Ward staff change a robot's air filters through a tall panel in its side, without tools. Design the panel; it also lets the room air in.

The body there is an upright cylinder of 215 mm outside radius. The opening is 129.9 mm wide, measured straight across. The panel has 545 mm of height, between a small hatch below and the opening's top edge. Heights count from the panel's lower edge.

Behind it stand filters, 99 mm wide, from 12 to 192 mm. They draw 35 m³/h, which should enter at under 2 m/s. On each side a galvanised steel flange stands 209 mm from the cylinder's axis, for holding the panel. A flush finger pull, 29.2 mm high and 9.8° wide, has to sit in the panel's face, centred at 517 mm.

It is wiped with disinfectant every day. We build 400 a year.

A piece of a plain cylinder can be cut flat and then bent, so this panel needs only a simple form. It is 3 mm ABS, laser-cut with all its openings and curved hot to 215 mm outside.

It spans 17.3° to each side, or 127.9 mm across, which leaves 1 mm at each edge of the opening. Its inner face lies at 212 mm. That leaves 3 mm in front of the steel flanges, enough for flat magnets, so staff just pull the panel off.

The louvres face the filters: 28 slots, 3 mm high at 6 mm pitch, from 20 to 185 mm. Each is about 86 mm long, so together they open some 7200 mm², and 35 m³/h enters at about 1.4 m/s. The bars between them are 3 mm high as well.

The opening for the pull is 30 mm high and 10° wide, which leaves a narrow gap for glue. The corners are rounded to 2 mm.

The part in build123d (millimetres):

```python
"""Filter panel."""

import math
from functools import cache
from build123d import *

WALL = 3
COLUMN_R = 215
PANEL_HALF = 17.3
PANEL_Z = 444
PANEL_H = 545
LOUVRES, LOUVRE_Z, LOUVRE_PITCH, LOUVRE_H, LOUVRE_HALF = 28, 464, 6, 3, 11.5
PULL_HALF, PULL_H, PULL_Z = 5, 30, (384, 946)


def looking(point, way, x=None):
    """+z points this way."""
    return Location(Plane(origin=point, x_dir=x, z_dir=way))


def outward(x, y, z):
    """+z points along +x, and +y up."""
    return looking((x, y, z), (1, 0, 0), (0, 1, 0))


def arc_wall(radius, wall, height, half, z=0):
    """A sheet rolled about z, to this many degrees on each side of +x."""
    with BuildPart() as sheet:
        with BuildSketch(Plane.XZ.rotated((0, 0, -half))):
            with Locations((radius - wall, z)):
                Rectangle(wall, height, align=Align.MIN)
        revolve(axis=Axis.Z, revolution_arc=2 * half)
    return sheet.part


def column_panel(height, half):
    with BuildPart() as panel:
        add(arc_wall(COLUMN_R, WALL, height, half))
        fillet(panel.edges().sort_by(SortBy.LENGTH)[:4], 2)
    return panel.part


def pull_opening(z):
    return arc_wall(COLUMN_R + 1, WALL + 2, PULL_H, PULL_HALF, z)


@cache
def make_filter_panel():
    with BuildPart() as louvre:
        for radius in (COLUMN_R - 25, COLUMN_R + 15):
            with BuildSketch(outward(radius, 0, LOUVRE_H / 2)):
                SlotOverall(2 * radius * math.tan(math.radians(LOUVRE_HALF)), LOUVRE_H)
        loft()
    with BuildPart() as panel:
        add(column_panel(PANEL_H, PANEL_HALF))
        with Locations(*[(0, 0, LOUVRE_Z - PANEL_Z + k * LOUVRE_PITCH) for k in range(LOUVRES)]):
            add(louvre.part, mode=Mode.SUBTRACT)
        add(pull_opening(PULL_Z[1] - PANEL_Z), mode=Mode.SUBTRACT)
    return panel.part


result = make_filter_panel()
```
